Water for a 980 mm wide brush is shared among six nozzles by one pipe across the front of the head. Measured from its middle, the nozzle fittings sit at ±85, ±255 and ±425 mm and point down, leaning 30 degrees forward; the inlet fitting sits at 0 and points straight up. Each fitting has a 7.9 mm neck and is welded on. Two clips for a 14 mm pipe hold it at ±325 mm, and a plug with a 10.7 mm spigot, 4 mm long, is welded into each end. The pump delivers 1.5 L/min and cuts out at 5 bar. Fifty pipes a year are needed, for outdoor use.

Even spray depends on the same pressure at every nozzle, so the bore should be wide for the flow. In a 14 x 1.5 mm tube the bore is 11 mm, and half the flow, 0.75 L/min, moves at only 0.13 m/s. Losses along the pipe are then negligible. At 5 bar the wall sees 0.5 x 11 / 3 = 1.8 MPa; its thickness is there for welding.

Stock 304 tube welds well and resists the water. It is sawn to 876 mm, which leaves 9 mm between the last hole's edge and the tube's end, room for the plug's spigot.

Seven 8 mm holes are drilled through one wall only, six along one line and the inlet's on another, 150 degrees round. The necks drop in with 0.1 mm of play. The tube is passivated after welding.

CAD program (CadQuery, mm):

```python
"""Spray tube."""

import math

import cadquery as cq

SPRAY_U = 438
SPRAY_D = 14
SPRAY_WALL = 1.5
NOZZLE_YS = [170 * (k - 2.5) for k in range(6)]
SPRAY_TILT = 30
SPRAY_NECK_D = 8

SPRAY_WAY = (-math.sin(math.radians(SPRAY_TILT)), 0, -math.cos(math.radians(SPRAY_TILT)))
SPRAY_PORTS = [(y, SPRAY_WAY) for y in NOZZLE_YS] + [(0, (0, 0, 1))]  # along the tube, and the way that each points

result = (
    cq.Workplane("XZ")
    .circle(SPRAY_D / 2)
    .circle(SPRAY_D / 2 - SPRAY_WALL)
    .extrude(SPRAY_U, both=True)
)
for y, way in SPRAY_PORTS:
    port = cq.Workplane(cq.Plane(origin=(0, y, 0), xDir=(0, 1, 0), normal=way))
    result = result.cut(port.circle(SPRAY_NECK_D / 2).extrude(SPRAY_D))
```
